Operators bolt their gluing fixtures to this part, which then shuttles under a dispensing nozzle. Take the centre of its underside as datum, x along the travel.

Below is a saddle 76 long in x, with two legs 10 wide centred on y ±61. The legs have M4 threads at x ±30 and a 4 mm pin at x 0, standing 4 proud. Between the legs runs a fixed cover, 110 wide, with its top 8 below the datum; the table travels over it. Existing fixtures need M4 threads on a 25 mm grid, seven by seven, and two 4 mm pin holes at y ±84. Nothing may stand above the working face.

The neighbouring table runs on a line 240 away, and the two pass each other. The load is 8 kg, possibly all near one edge, and the face should not give more than 0.05 mm under it. Glue gets wiped off with solvent. Make 600 a year.

The fixture grid reaches ±75 and the pin holes ±84, so the plate is 180 long and 184 wide. That leaves 56 to the next table.

It overhangs the saddle by 52 at each end. With all 8 kg on that edge, an 8 mm plate bends 78 N × 52³ / (3 × 69,000 × 7,850) = 0.007 mm. Between the legs it gives about 0.01 mm, so 8 mm is enough. It also gives the M4 threads two diameters of depth, right through, so that glue can be pushed out of them. A fixture's screws must end less than 16 below the face, or they strike the cover.

It is milled from 6061-T6 plate in two set-ups. Four countersunk screws hold it and stay below the face. They fall between the grid holes. The saddle's pins enter blind holes from below, 4.5 deep, so the top stays closed there. Anodising helps against wiping, and 3 mm corner radii spare hands and sleeves.

The part in build123d (millimetres):

```python
"""Table."""

from functools import cache
from build123d import *

PITCH = {2.5: 0.45, 3: 0.5, 4: 0.7, 5: 0.8, 6: 1, 8: 1.25, 10: 1.5, 12: 1, 14: 1, 6.35: 0.907, 9.728: 0.907, 13.157: 1.337}  # M12 and M14 are fine threads
G18, G14, UNF = 9.728, 13.157, 6.35  # ISO 228 pipe threads G1/8 and G1/4; 1/4-28 UNF
CORE = {**{d: round(d - p, 2) for d, p in PITCH.items()}, 8: 6.8, UNF: 5.5, G18: 8.8, G14: 11.8}  # tap drills
CLEAR = {3: 3.4, 4: 4.5, 5: 5.5, 6: 6.6, 8: 9}
DOWEL = {3: (10, 6), 4: (10, 6), 5: (16, 10)}  # ISO 8734 pins: length, and how deep they are pressed in
SLIP = 0.03
REAM = 0.2
DOWN = (0, 0, -1)
BOTH = (-1, 1)
SADDLE_W = 132
SADDLE_LEG = 10
TABLE, TABLE_R, TABLE_GRID = (180, 184, 8), 3, 25
TABLE_SCREWS = [(i * 30, j * (SADDLE_W - SADDLE_LEG) / 2) for i in BOTH for j in BOTH]
SADDLE_DOWELS = [(0, s * (SADDLE_W - SADDLE_LEG) / 2) for s in BOTH]
TABLE_DOWELS, DOWEL_D = [(0, s * 84) for s in BOTH], 4
UNDER = (Align.CENTER, Align.CENTER, Align.MAX)


def facing(way, points):
    """Places whose z points along way."""
    return [Plane(point, z_dir=way).location for point in points]


def level(points, z):
    return [(x, y, z) for x, y in points]


def drilled(d, depth):
    Cylinder(d / 2, depth, align=UNDER, mode=Mode.SUBTRACT)


def tapped(d, depth, through=False):
    """A thread at its major diameter; a blind one has three pitches of tap drill below it."""
    drilled(d, depth)
    if not through:
        drilled(CORE[d], depth + 3 * PITCH[d])


def reamed(d, depth):
    """A blind reamed hole; its pilot drill runs 0.5 deeper."""
    drilled(d, depth)
    drilled(round(d - REAM, 1), depth + 0.5)


def dowel_socket(d):
    """It takes the end of a dowel that stands in the other piece."""
    reamed(d + SLIP, DOWEL[d][0] - DOWEL[d][1] + 0.5)


def outline(points):
    """A face through corners (x, y) or (x, y, radius)."""
    if sum(a[0] * b[1] - b[0] * a[1] for a, b in zip(points, [*points[1:], points[0]])) < 0:
        points = points[::-1]
    with BuildSketch() as sketch:
        Polygon(*[p[:2] for p in points], align=None)
        for x, y, radius in (p for p in points if len(p) > 2):
            fillet(sketch.vertices().sort_by_distance((x, y, 0))[0], radius)
    return sketch.sketch


def oblong(xs, ys, radius):
    return outline([(xs[0], ys[0], radius), (xs[1], ys[0], radius), (xs[1], ys[1], radius), (xs[0], ys[1], radius)])


def prism(sketch, plane, start, end, mode=Mode.ADD):
    """Extrudes a sketch on a plane, between two distances along the plane's normal."""
    extrude(plane.offset(start) * sketch, amount=end - start, dir=plane.z_dir, mode=mode)


def cutout(at, size, radius):
    return oblong(*((c - s / 2, c + s / 2) for c, s in zip(at, size)), radius)


@cache
def make_table():
    with BuildPart() as part:
        prism(cutout((0, 0), TABLE[:2], TABLE_R), Plane.XY, 0, TABLE[2])
        with Locations((0, 0, TABLE[2])):
            with GridLocations(TABLE_GRID, TABLE_GRID, 7, 7):
                tapped(4, TABLE[2], through=True)
            with Locations(*TABLE_DOWELS):
                drilled(DOWEL_D, TABLE[2])  # H7, for the fixture's dowels
            with Locations(*TABLE_SCREWS):
                CounterSinkHole(CLEAR[4] / 2, 4.5, counter_sink_angle=90)
        with Locations(*facing(DOWN, level(SADDLE_DOWELS, 0))):
            dowel_socket(4)
    return part.part


result = make_table()
```
